This cover goes over the moving gantry of a small laboratory dispenser. The operator watches the plate through it, and lifts it off without tools. Datum: middle of the ledge it stands on; x right, y rear, z up.
- The housing's rim leaves a recess 210.7 x 205.7 round the ledge, 4 deep.
- A motor sweeps x -55 to 86 and y -78 to 58, with its top at z 78. A second reaches y 97 at the rear, up to z 33. The beam's front end reaches y -98 up to z 2, y -95 up to z 32 and y -93 up to z 46. A fixed cable clip at the left, at y -15, reaches x -100 up to z 20 and x -98 up to z 35.
- Two thin tubes come in from the right. They leave the head at z 13, 9 apart, and follow its middle from y -64 to 44. A hand must also bring in their end piece, 32 wide, from that side. The housing's wall is open there from y -62 to 66, from its rim down to z -50.
- Total height at most 110.
- Indoors, dust only; 150 a year.

At 150 a year a moulding tool for a clear part this large isn't worth its price. I thermoform acrylic sheet over a raised tool, and then mill the rim and the window.

The rim measures 210 x 205, so it drops into the recess with about 0.4 mm all round and simply rests there. The tool sets only the inside, though, and a wall 0.35 mm thicker than the mean would jam. So the outside of the rim's lowest 5 mm is milled to this size too. The model shows the mean wall, which leans in from this size, so there the cutter takes nothing off. The walls lean in by 3 degrees to come off the tool. The mean wall is 2.4 mm and the height 90, which leaves 9.6 mm above the tall motor.

The front top edge has a 50 mm radius; the other edges have 13. That shoulder is the tight spot: at the front end of travel the motor's top edge passes it with less than 1 mm, so the formed shape needs checking there.

The window in the right side runs from y -62 to 66 and up to z 50. It's open at the bottom, so the dome lifts off over the tubes. It matches the housing's opening, but at the front end of travel the front tube leaves the head about 7 mm ahead of the window and bends back round its edge. Left sharp from the cutter, that edge would chafe the tube, so the window's edges have a 0.5 mm radius inside and out.

The model, in CadQuery:

```python
"""Dome."""

import cadquery as cq

WIDTH, DEPTH, HEIGHT = 214, 209, 165
LEDGE_Z = 75
LIP = 1.6
WINDOW_FRONT = -62
WINDOW_REAR = 66
WINDOW_TOP = 125
WINDOW_R = 13
WINDOW_FRONT_R = 30
WINDOW_EDGE_R = 0.5  # inside and out, for the tube that bends round the front edge
DOME_GAP, DOME_WALL, DOME_DRAFT, DOME_EDGE, DOME_SHOULDER = 0.4, 2.4, 3, 13, 50  # the drawn sheet's mean wall


def dome_form(inset):
    """The dome as a solid, from its rim up; inset by the wall it is the room inside."""
    margin = LIP + DOME_GAP + inset
    return (
        cq.Workplane("XY")
        .rect(WIDTH - 2 * margin, DEPTH - 2 * margin)
        .extrude(HEIGHT - LEDGE_Z - inset, taper=DOME_DRAFT)
        .faces(">Z")
        .edges("<Y")
        .fillet(DOME_SHOULDER - inset)
        .edges()
        .filter(lambda e: e.Center().z > 1 and (abs(e.Center().x) > 1 or e.Center().y > 0))
        .fillet(DOME_EDGE - inset)
    )


top = WINDOW_TOP - LEDGE_Z
window = (  # the outlet tubes come in here
    cq.Workplane("YZ", origin=(WIDTH / 2, 0, 0))
    .moveTo(WINDOW_FRONT, -1)
    .lineTo(WINDOW_FRONT, top - WINDOW_FRONT_R)
    .tangentArcPoint((WINDOW_FRONT_R, WINDOW_FRONT_R))
    .lineTo(WINDOW_REAR - WINDOW_R, top)
    .tangentArcPoint((WINDOW_R, -WINDOW_R))
    .lineTo(WINDOW_REAR, -1)
    .close()
    .extrude(-DOME_EDGE)
)


def around_window(e):
    c = e.Center()
    return c.x > 1 and WINDOW_FRONT - 1 < c.y < WINDOW_REAR + 1 and c.z < top + 1


dome = (
    dome_form(0)  # where the wall comes out thicker, the rim's lowest 5 is milled back to 210 x 205
    .cut(dome_form(DOME_WALL))
    .cut(window)
    .edges()
    .filter(lambda e: around_window(e) and e.Length() > 2 * DOME_WALL)  # not the short edges across the wall
    .fillet(WINDOW_EDGE_R)
)

result = dome
```
